A scissor lift's moving feet roll along steel tracks. Beside each roller this part keeps the foot from rubbing sideways on the track. The datum is the axis of the foot's pin.

- The pin is 25 mm, with two flats 16 mm apart that lie along the track. The part sits on them. The pin is free in the bushes of foot and roller, and only this part keeps their friction from turning it.
- Between the roller's end and the track's web there are 7.85 mm. The roller needs 0.3 mm of end play.
- In the lower tracks the running rail is 23 mm below the datum and the track's flange 24.2 mm above; the upper tracks are the other way up. Flange and web meet in a 5 mm inside radius.
- Side load up to 500 N; no vertical load except from that friction. Travel is 990 mm, unlubricated and damp.
- 1,200 a year.

Dry sliding on painted steel in damp air suits acetal, which needs no grease and doesn't rust. The shape is flat, so it is cut by laser from 6.35 mm sheet; 1,200 simple pieces a year don't call for a mould.

That thickness and the roller's 0.3 mm leave 1.2 mm to the web. The plate is 44 mm high, which keeps it 1 mm from the rail and 2.2 mm from the flange, so the roller alone carries the weight. It is 50 mm long, to stay square to the web, with 3 mm corners.

The hole copies the pin with its flats, 0.2 mm larger, and so ties the two together. The track stops them both: the bushes' friction tips the plate by up to 3°, until its corners touch.

One need is missed, the roller's end play, because of the square edge by the flange. With the plate level, that edge meets the track's inside radius after about 0.4 mm, before the face reaches the web. Side load starts on that edge until it wears in. With the plate tipped until a corner touches the rail, the corner by the flange is 23 mm from the datum, where the radius reaches 1.7 mm out from the web. Plate and radius then need 8.05 mm of the 7.85 mm, and the plate presses on the roller.

The side by the flange must therefore end 19 mm from the datum, not 22 mm, with the other side and the hole as they are. Its tipped corner then comes to 20 mm, where the radius reaches out less than 0.1 mm. The plate must be fitted with this shorter side to the flange.

CAD program (CadQuery, mm):

```python
"""Guide plate."""

import cadquery as cq

CHEEK_T = 6.35
PIN_D = 25
TANG = 16  # across the pin's flats
GUIDE = (50, 44)


def tang_hole(play):
    """Outline of a hole for a pin's flats, which lie along x."""
    return (
        cq.Sketch()
        .circle((PIN_D + play) / 2)
        .rect(2 * PIN_D, TANG + play, mode="i")
    )


def make_guide_plate():
    """Rides on a slider pin's flats, between roller and web. Takes the side load, and keeps the pin from turning."""
    plate = (
        cq.Workplane("XY")
        .rect(*GUIDE)
        .extrude(CHEEK_T)
        .edges("|Z")
        .fillet(3)
    )
    hole = cq.Workplane("XY").placeSketch(tang_hole(0.2)).extrude(CHEEK_T)
    return plate.cut(hole)


result = make_guide_plate()
```
